A hydraulic ram stands on two lugs that reach out from an upright plate in a pallet truck's frame. Design the lug; 600 are needed a year.

Datum: the ram's lower pin axis, with y away from the plate and z up, in mm.

- The plate's face is at y = -76.4 and offers z = -27 to 153.
- The pin is Ø19.75. A jig holds the two lugs in line to 0.2 while they are welded. The ram's eye is 19 wide, and the lugs' inner faces stand 24 apart.
- The ram pushes down with up to 21.6 kN, shared by both lugs.
- The ram's barrel, Ø60, begins 33 above the pin and leans up to about 2° away from the plate. The lugs lie partly in front of it and must not touch it.
- The pin's head is Ø28 and has a notch 14.5 from the axis; the lug must be able to hold it from turning.
- Dry, indoor use.

Each lug takes 10.8 kN at 76 mm from the plate, so it is a short bracket in bending. I cut it by laser from 12.7 mm S235 and weld it on edge.

The root is 155 mm high, from 17 below the pin's axis to 138 above it. That spreads the moment of 825 N m along a long seam. Toward the pin the lug must duck under the barrel, so its upper edge runs down and turns in with a radius of 21. The highest stress is there: 33 mm from the load the lug is about 54 mm deep, which gives 57 MPa. The end round the pin has a radius of 26, and the pin presses on its seat with 43 MPa.

The Ø20 seat is reamed with a lead-in at both faces. It leaves the pin 0.25 of play, so that the pin still passes when the two seats are 0.2 out of line. A Ø4 hole 14.5 from the axis, drilled because it is too small for the laser in this plate, takes a spring pin that stands in the notch of the pin's head. It lies up and toward the plate, where there is material round it.

The part in build123d (millimetres):

```python
"""Ram lug. The sketch's x and y are the brief's y and z, but counted from the truck's origin: the pin's axis is at (195, 272). The thickness runs along z."""

import math
from build123d import *

def polar(radius, angle, centre=(0, 0)):
    return (centre[0] + radius * math.cos(math.radians(angle)), centre[1] + radius * math.sin(math.radians(angle)))


def bearing(a, b):
    return math.degrees(math.atan2(b[1] - a[1], b[0] - a[0]))


T6 = 6.35
T13 = 12.7
LEAD = 0.5
BACK_Y = 125
WALL_Y = BACK_Y - T6
CROSS_LOW, CROSS_HIGH = 245, 425
LIFT, LINK_L, LINK_RISE = 120, 175, 314
ROCKER_B = (205, 92)
ROCKER_A = (ROCKER_B[0] - math.sqrt(LINK_L**2 - (LIFT / 2) ** 2), ROCKER_B[1] + LIFT / 2)
LINK_A, LINK_B = ((y, z + LINK_RISE) for y, z in (ROCKER_A, ROCKER_B))
CRANK_L, CRANK_ANGLE, ROCKER_SWING = 50.5, -130.5, -2 * bearing(ROCKER_A, ROCKER_B)
CRANK, CRANK_RAISED = (polar(CRANK_L, CRANK_ANGLE + swing, ROCKER_B) for swing in (0, ROCKER_SWING))
RAM_FOOT = (195, 272)
RAM_HEAD = (195, 512)
PIN_D = 20
MAIN_PIN_D = 25
HEAD_RIM = 4
SPRING_PIN_D = 4
KEEPER_R = {d: d / 2 + HEAD_RIM + 0.5 for d in (PIN_D, MAIN_PIN_D)}
KEEPER_WAY = {a: bearing(a, b) for a, b in ((ROCKER_A, ROCKER_B), (CRANK, ROCKER_B), (LINK_A, LINK_B), (LINK_B, LINK_A))} | {RAM_FOOT: 135, RAM_HEAD: -20, ROCKER_B: 45}
DOWN = (Align.CENTER, Align.CENTER, Align.MAX)


def facing_up(edges):
    face = Face(Wire.combine(edges)[0])
    return face if face.normal_at().Z > 0 else -face


def belt(circles):
    """The face that a belt encloses when it runs anticlockwise round circles (x, y, radius); a negative radius lies outside."""
    normals = [bearing(a, b) - math.degrees(math.acos((a[2] - b[2]) / math.dist(a[:2], b[:2]))) for a, b in zip(circles, circles[1:] + circles[:1])]
    edges = []
    for k, (circle, following) in enumerate(zip(circles, circles[1:] + circles[:1])):
        if circle[2]:
            way = math.copysign(1, circle[2])
            turn = way * (way * (normals[k] - normals[k - 1]) % 360)
            edges.append(Edge.make_three_point_arc(*(polar(circle[2], normals[k - 1] + turn * share, circle) for share in (0, 0.5, 1))))
        edges.append(Edge.make_line(polar(circle[2], normals[k], circle), polar(following[2], normals[k], following)))
    return facing_up(edges)


def hole(d, depth):
    Cylinder(d / 2, depth, align=DOWN, mode=Mode.SUBTRACT)


def seat(d, depth):
    hole(d, depth)
    Cone(d / 2, d / 2 + LEAD, LEAD, align=DOWN, mode=Mode.SUBTRACT)


def through_seat(d, thick):
    """With a lead-in at both faces."""
    seat(d, thick)
    with Locations(Pos(0, 0, -thick) * Rot(180, 0, 0)):
        seat(d, thick)


def holes(points, d):
    """Round holes in the sketch that is being drawn."""
    with Locations(*points):
        Circle(d / 2, mode=Mode.SUBTRACT)


def keepers(seats):
    """Where the keepers stand beside the headed pins among these seats (y, z, diameter)."""
    return [polar(KEEPER_R[d], KEEPER_WAY[y, z], (y, z)) for y, z, d in seats if d in KEEPER_R and (y, z) in KEEPER_WAY]


with BuildPart() as lug:
    with BuildSketch():
        add(belt([(WALL_Y, CROSS_LOW + 10, 0), (*RAM_FOOT, 26), (176, 320, -21), (WALL_Y + 10, CROSS_HIGH - 15, 0), (WALL_Y, CROSS_HIGH - 15, 0)]))
        holes(keepers([(*RAM_FOOT, PIN_D)]), SPRING_PIN_D)
    extrude(amount=T13)
    with Locations((*RAM_FOOT, T13)):
        through_seat(PIN_D, T13)

result = lug.part
```
